Datum: tilt axis at the line of sight; x left, y up, z forward; mm.

- Swings a 30 g camera face from 10 degrees down to 45 up, and zeroes on a stop 2 degrees beyond.
- Motor, left: 5 mm shaft, flats 3 apart, tip x 9.7, motor boss at x 16.4. 25 mN m at most.
- Bearing, right: bore 9.84, from x -21.1 to -16.6, opened from above.
- Stops: upright faces 7.1 behind and 7.9 before the axis, x -25 to -20, tops 6 below it.
- Camera board: back at z 17.5, holes (±11.5, -12) and (±11.5, 21.5), in line with posts on the face.
- Heat sink: 20 square at (3, 6), base 1.4 thick, fins rearward with 2.5 gaps. Its 2.5 mm soft pad must be squeezed to 2 against the board.
- A 2 mm harness and two 0.7 mm leads, plugs already fitted, leave along the axis on the right.
- 50,000 a year.

One ABS moulding can be frame, hub and pivot at once, which keeps the two ends of the axis in line. A flat frame 1.5 thick stands behind the board, with bosses up to it at the four holes, so the same screws clamp cradle, board and face. Cheeks lead back to the axis, with a window between their arms for the sink.

A bar 2.2 wide crosses the frame between two fins and presses on the sink's base. That sets the pad at 2.0.

The hub is where such a drive would crack, so it has 2 mm of wall round the shaft and grips 5.8 of its length behind a 0.6 lead-in, 0.06 tight to take up play. On the right a 9.6 mm pivot runs in the bearing between a shoulder and a collar. Its 5.6 bore carries the leads, and a 2.2 slot lets them be laid in, plugs and all. The collar grows a finger 10.4 long, whose corner meets the stops at least 7.3 below the axis, with at most 25 / 7.3 = 3.4 N from the motor.

CAD program (build123d, mm):

```python
"""Cradle. Carries the face and its boards on the tilt axis."""

import math
from build123d import *

draft, fine_draft = 1, 0.6
wall = 1.6
boss_d = 4.2
screw_hole_d = 2.3
shut_off_angle = 3.5
head_r = 40
stepper_x = 17.7
stepper_shaft_d, stepper_flats, stepper_shaft_l = 5, 3, 8
pivot_d, pivot_bore_d, pivot_end_x, trunnion_d = 9.6, 5.6, 24.8, 9
pivot_slot_w = 2.2  # the leads are laid into the bore from behind
shoulder_d, shoulder_x = 11, 16.1
finger_l = 10.4
finger_w = 5.5
finger_x = (-24.6, -21.6)
finger_aim = math.degrees(math.atan2(finger_w / 2, finger_l))  # rearward, so that its corner lies on the parting
cradle_screws = [(x, y) for x in (-11.5, 11.5) for y in (-12, 21.5)]
cradle_x, cradle_z, cradle_y, cradle_window = 15.3, (12.6, 14.1), (-14.7, 24.2), (-9, 18.3)
camera_board_z = 17.5
sink_at = (3, 6)
sink_bar_w = 2.2


def lean(length, angle=draft):
    return abs(length) * math.tan(math.radians(angle))


def rod(d, start, way, length, angle=0):
    """A round pin of diameter d at start. It narrows on its way by the angle, or widens if that is negative."""
    plane, end_r = Plane(origin=start, z_dir=way), d / 2 - lean(length, angle)
    return Solid.make_cone(d / 2, end_r, length, plane) if angle else Solid.make_cylinder(d / 2, length, plane)


def block(x, y, z, angle=0):
    """A block between the limits x and y at z[0], whose sides lean in toward z[1]."""
    (x0, x1), (y0, y1), high = sorted(x), sorted(y), abs(z[1] - z[0])
    wide, deep, inset = x1 - x0, y1 - y0, lean(high, angle)
    plane = Plane((x0, y1, z[0]), (1, 0, 0), (0, -1, 0)) if z[1] > z[0] else Plane((x0, y0, z[0]), (1, 0, 0), (0, 1, 0))
    return Solid.make_wedge(wide, high, deep, inset, inset, wide - inset, deep - inset, plane)


def side_view(*corners):
    """A face in the plane x = 0 through corners (y, z), or (y, z, radius) where it is rounded."""
    face = Face(Wire.make_polygon([(0, c[0], c[1]) for c in corners]))
    for y, z, radius in (c for c in corners if len(c) > 2):
        face = face.fillet_2d(radius, [face.vertices().sort_by_distance((0, y, z))[0]])
    return face


def across(face, x0, x1):
    return Solid.extrude(face.translate((x0, 0, 0)), (x1 - x0, 0, 0))


UP = (0, 0, 1)
DOWN = (0, 0, -1)
LEFT = (1, 0, 0)
RIGHT = (-1, 0, 0)


def flatted(d, flats, z0, z1, both=False):
    """A shaft along z with one flat on +y, or with two."""
    low = -flats / 2 if both else -d / 2
    return rod(d, (0, 0, z0), UP, z1 - z0) & block((-d, d), (low if both else -d, low + flats), (z0, z1))


def cradle_gap():
    """The room between each cheek's two arms; it is wider at the pivot's shoulder."""
    r, reach = trunnion_d / 2, 1.5
    view = side_view((-r, 0), (r, 0), (r + reach * (cradle_window[1] - r), reach * cradle_z[1]), (-r + reach * (cradle_window[0] + r), reach * cradle_z[1]))
    return across(view, -2 * head_r, 2 * head_r) + block((-2 * head_r, wall + 0.5 - cradle_x), (-shoulder_d / 2, shoulder_d / 2), (0, 6), -shut_off_angle)


def pivot_slot():
    return block((-pivot_end_x - 1, wall + 1 - cradle_x), (-pivot_slot_w / 2, pivot_slot_w / 2), (0, -9), -shut_off_angle)


with BuildPart() as cradle:
    with BuildSketch(Plane.YZ):
        with BuildLine():
            CenterArc((0, 0), shoulder_d / 2 + 2, 0, 360)
            Line((cradle_y[0], cradle_z[0]), (cradle_y[1], cradle_z[0]))
        make_hull()
    extrude(amount=cradle_x + 1, both=True)
    add(block((-cradle_x, cradle_x), (-40, 40), (cradle_z[0], -8), fine_draft), mode=Mode.INTERSECT)
    add(block((wall - cradle_x - 0.1, cradle_x - wall + 0.1), (-40, 40), (-8, cradle_z[0]), fine_draft), mode=Mode.SUBTRACT)
    add(block((-cradle_x, cradle_x), cradle_y, cradle_z))
    add(cradle_gap(), mode=Mode.SUBTRACT)
    # This bar lies between the heat sink's middle fins and presses it on
    add(block((sink_at[0] - sink_bar_w / 2, sink_at[0] + sink_bar_w / 2), (cradle_window[0] - 1, cradle_window[1] + 1), cradle_z))
    for x, y in cradle_screws:
        add(rod(boss_d + 0.4, (x, y, cradle_z[1]), UP, camera_board_z - cradle_z[1], draft))
        add(rod(screw_hole_d - 0.1, (x, y, cradle_z[0]), UP, 5, -draft), mode=Mode.SUBTRACT)
    # Driven hub, for the 20BYJ46's shaft: 5 mm with flats 3 apart
    hub_end, shaft_end = stepper_x - 1.6, stepper_x - stepper_shaft_l
    add([rod(trunnion_d, (hub_end, 0, 0), RIGHT, hub_end - shaft_end + 0.4), rod(trunnion_d, (shaft_end - 0.4, 0, 0), RIGHT, 1, 70)])
    add([flatted(stepper_shaft_d - 0.06, stepper_flats - 0.06, 0, hub_end - shaft_end, both=True).moved(Location(Plane((shaft_end, 0, 0), DOWN, LEFT))),
         rod(stepper_shaft_d + 0.8, (hub_end, 0, 0), RIGHT, 0.6, 30)], mode=Mode.SUBTRACT)
    # Hollow pivot between shoulder and collar, with the finger that meets the stops
    add([rod(shoulder_d, (wall - cradle_x, 0, 0), RIGHT, shoulder_x + wall - cradle_x), rod(pivot_d, (-cradle_x, 0, 0), RIGHT, pivot_end_x - cradle_x)])
    finger = block((-head_r, 0), (-finger_l, 0), (-finger_w / 2, finger_w / 2)).rotate(Axis.X, finger_aim) + rod(shoulder_d, (0, 0, 0), RIGHT, head_r)
    add(finger & (block(finger_x, (-20, 20), (0, 8), fine_draft) + block(finger_x, (-20, 20), (0, -8), fine_draft)))
    mouth = (-pivot_end_x, 0, 0)
    add([rod(pivot_bore_d, mouth, LEFT, pivot_end_x - cradle_x + 2 * wall, fine_draft), rod(pivot_bore_d + 1.6, mouth, LEFT, 1, 45), pivot_slot()], mode=Mode.SUBTRACT)

result = cradle.part
```
